- Links the yaw and roll motors of a drone's camera gimbal. 50 a year.
- Datum: the point where the axes cross; y aft, z up.
- The yaw motor's turning face looks down at z = 67; the roll motor's fixed face looks aft at y = 59.5. Both are 28 mm across, with three M2 threads on a 16 mm circle and a 5.5 mm bore for thin leads. The roll motor's own leads leave its fixed face 11 mm above its axis.
- The camera's yoke swings within 46 mm of the roll axis, forward of y = 47. Its back is 24 mm high. The battery starts 77 mm aft of the yaw axis, from z = 47 up, and the arm must swing clear of it.
- Stops: yaw at ±155 degrees, against a fixed lug 11.7 mm wide, 14 to 23 mm ahead of the yaw axis, at z = 76 to 80. A fixed collar round the yaw motor, 35 mm across, reaches down to z = 70. Roll at ±45 degrees, against the yoke's back.
- It carries about 0.2 kg. Stiffness matters, as rotors shake it at 73 Hz.

Stress is no issue: 2 N at a 66 mm lever is 0.13 N m. Shake is, so the arm is a closed box, which resists twist far better than an open channel. It is 26 mm wide with 2 mm walls, 18 mm deep under the yaw motor and 13 mm behind the roll motor. I sinter it in PA12, with the bend in the plane of the layers. Its first mode is estimated near 50 Hz, below the rotors' 73 Hz, so it must be tested.

The underside is at z = 49, clear of the swinging yoke. Solid pads back both motors, and the M2 heads sit 3 mm from the motor faces. A 5 mm channel through the pads joins the hollow, so the leads run inside.

A 6 mm post, 21 mm from the yaw axis, meets the lug either way. A 7 mm peg above the roll motor meets the yoke.

The model, in CadQuery:

```python
"""Yaw arm."""

import math
import cadquery as cq

M2_FREE = 2.4
GIMBAL_Z = 154
GIMBAL_BASE_Z = 234
SERVO_D, SERVO_H, SERVO_BORE, SERVO_PCD, SERVO_LEAD, SERVO_GRIP = 28, 13, 5.5, 16, 11, 3  # 2204 gimbal motors
YOKE_T = 7
YOKE_BACK = 39.5
YOKE_WAIST = 24
ROLL_Y, YAW_Z = YOKE_BACK + YOKE_T + SERVO_H, GIMBAL_BASE_Z - SERVO_H - GIMBAL_Z
YAW_ARM_T = 13
YAW_ARM_W = 26
YAW_WALL = 2
YAW_BEND = 26
YAW_KNEE = 20
YAW_HUB = (32, 18)
GROOVE_W = 5
ROLL_STOP = 45
YAW_POST = (6, 21)
ROLL_PEG = 7


def polar(r, angle):
    return r * math.cos(math.radians(angle)), r * math.sin(math.radians(angle))


def circle_of(pcd, count, start):
    return [polar(pcd / 2, start + 360 * k / count) for k in range(count)]


SERVO_BOLTS = circle_of(SERVO_PCD, 3, 60)


def servo_seat(place, grip, deep):
    """Three screw holes and the cable bore behind a gimbal motor's face; the screws' heads sit grip from it."""
    bore = cq.Workplane(place).circle(SERVO_BORE / 2).extrude(deep)
    screws = cq.Workplane(place).pushPoints(SERVO_BOLTS).circle(M2_FREE / 2).extrude(deep)
    heads = cq.Workplane(place).workplane(offset=grip).pushPoints(SERVO_BOLTS).circle(2.2).extrude(deep - grip)
    return bore.union(screws).union(heads)


SERVO_SEATS = {  # the motors' faces, pointing away from them, with x along the cable's groove
    "yaw rotor": cq.Plane(origin=(0, 0, YAW_Z), xDir=(0, 1, 0), normal=(0, 0, -1)),
    "roll stator": cq.Plane(origin=(0, ROLL_Y, 0), xDir=(0, 0, 1), normal=(0, 1, 0))}


def yoke_half(y):
    """Half the yoke's height: it narrows from the pitch axis to its back."""
    return SERVO_D / 2 - 1 + (YOKE_WAIST / 2 - SERVO_D / 2 + 1) * y / (YOKE_BACK + YOKE_T + 1)


def side(inset):
    top, under, front, back = YAW_Z - inset, YAW_Z - YAW_HUB[1] + inset, ROLL_Y + inset, ROLL_Y + YAW_ARM_T - inset
    bend, knee = YAW_BEND - inset, YAW_KNEE + inset
    return (
        cq.Workplane("YZ")
        .moveTo(0, top)
        .lineTo(back - bend, top)
        .tangentArcPoint((back, top - bend), relative=False)
        .lineTo(back, 0)
        .lineTo(front, 0)
        .lineTo(front, under - knee)
        .tangentArcPoint((front - knee, under), relative=False)
        .lineTo(0, under)
        .close()
    )


(post_d, post_r), peg_tip = YAW_POST, YOKE_BACK + 2
peg_z = (yoke_half(peg_tip) + ROLL_PEG / 2) / math.cos(math.radians(ROLL_STOP))

yaw_hub = (
    cq.Workplane("XZ")
    .polyline([
        (0, YAW_Z - YAW_HUB[1]),
        (YAW_ARM_W / 2 + 0.5, YAW_Z - YAW_HUB[1]),
        (YAW_HUB[0] / 2, YAW_Z),
        (0, YAW_Z),
    ])
    .close()
    .revolve(360, (0, 0), (0, 1))
)
roll_face = cq.Workplane("XZ", origin=(0, ROLL_Y, 0))
roll_hub = roll_face.circle(SERVO_D / 2).extrude(-YAW_ARM_T)
yaw_stop = cq.Workplane("XY", origin=(0, post_r, YAW_Z)).circle(post_d / 2).extrude(SERVO_H - 0.7)
# roll stop: the yoke's back meets it either way
roll_stop = roll_face.center(0, peg_z).circle(ROLL_PEG / 2).extrude(ROLL_Y - peg_tip)
cable_hole = roll_face.center(0, SERVO_LEAD).circle(3 / 2).extrude(-SERVO_GRIP)

arm = (
    side(0).extrude(YAW_ARM_W / 2, both=True)
    .cut(side(YAW_WALL).extrude(YAW_ARM_W / 2 - YAW_WALL, both=True))
    .union(yaw_hub)
    .union(roll_hub)
    .cut(side(SERVO_GRIP).extrude(GROOVE_W / 2, both=True))
    .union(yaw_stop)
    .union(roll_stop)
    .cut(servo_seat(SERVO_SEATS["yaw rotor"], SERVO_GRIP, YAW_HUB[1]))
    .cut(servo_seat(SERVO_SEATS["roll stator"], SERVO_GRIP, YAW_ARM_T))
    .cut(cable_hole)
)

result = arm
```
